Welding current and shielding gas have to enter a torch hose where the wire leaves the feeder, and this part brings them together. Take the wire's axis and the front face, toward the hose, as datum. A brass nipple with a 14 mm stem, turned to 13.96, passes right through along the axis and goes on 15 mm into the feeder's wall, which lies 38 mm behind the front. Gas enters the stem through a groove 11 to 17 mm behind the front. The wall has two M5 threads, 14.5 mm below the axis and 5 mm to each side. In front of the wall hangs a skirt of the feeder's cover: its lower edge is 18 mm above the axis, and its face 32 mm behind the front. A 35 mm² cable with an M6 ring lug brings 140 A, and a gas hose arrives on an M5 fitting, from the left or the right. Tightening the hose puts 30 N m on the nipple. 300 a year.

The part must conduct 140 A, seal gas and take a brazed nipple, so it is a brass block, 38 x 26 x 38 mm, milled from C360.

The stem is silver-brazed in a bore reamed to 14.1 mm, which closes the gas way and carries the current. A 14 mm bore would leave a gap of only 0.02 mm a side, and the braze needs about 0.05 to 0.13 to flow right through; 14.1 mm leaves 0.07. About 32 mm of joint remains beside the groove, and 30 N m shears it with 30,000 / (2π × 7² × 32) = 3 MPa.

M5 gas ports enter from both sides, 14 mm behind the front, straight into the groove; the unused one is plugged. The cable lug gets an M6 thread on top, away from the gas fittings. It lies 22 mm behind the front and 10 mm from the cover's skirt, so the lug, about 16 mm wide, clears the skirt by 2 mm. With the thread 5 mm farther back, the screw's 10 mm head would touch the skirt, and the lug would run 3 mm into it.

Two M5 screws run through the block below the bore. Their heads are sunk 8 mm, so a 40 mm screw reaches 10 mm into the feeder's wall.

CAD program (CadQuery, mm):

```python
"""Outlet block."""

import math
import cadquery as cq

PITCH = {6: 1}
TAP_DRILL = {6: 5}
CLEAR = {5: 5.5}
OUTLET_L = 38
GAS_PORT_Z = -14
LUG_AT = (-17, -5, -22)  # keeps a 16 mm wide lug 2 mm off the cover's skirt
STEM_BORE = 14.1  # leaves the braze 0.07 a side round the stem, which is turned to 13.96
BLOCK_SCREWS = [(14.5, -5), (14.5, 5)]
BLOCK_SEAT = 8


def make_outlet_block():
    """Takes in gas at either side and the welding current at its top. Two screws of its own hold it to the feeder.
    The origin is where the wire's axis meets the front face; z points toward the hose, and x points down."""
    block = (
        cq.Workplane("XY")
        .center((LUG_AT[0] + 21) / 2, 0)
        .rect(21 - LUG_AT[0], 26)
        .extrude(-OUTLET_L)
        .edges("|Z")
        .fillet(1)
        .faces(">Z")
        .workplane(origin=(0, 0, 0))
        .hole(STEM_BORE)
        .pushPoints(BLOCK_SCREWS)
        .cboreHole(CLEAR[5], 9, BLOCK_SEAT)
    )

    # the gas ports meet in the stem's bore
    gas_ports = cq.Workplane("XZ", origin=(0, 0, GAS_PORT_Z)).circle(5 / 2).extrude(14, both=True)

    # the lug's tapped hole, with its drill point
    r, core, depth = 6 / 2, TAP_DRILL[6] / 2, 7.5
    deep = depth + 2 * PITCH[6]
    lug_hole = (
        cq.Workplane("XY", origin=LUG_AT)
        .polyline([(0, 0), (0, r), (depth, r), (depth, core), (deep, core),
                   (deep + core * math.tan(math.radians(20)), 0)])
        .close()
        .revolve(360, (0, 0, 0), (1, 0, 0))
    )

    return block.cut(gas_ports).cut(lug_hole)


result = make_outlet_block()
```
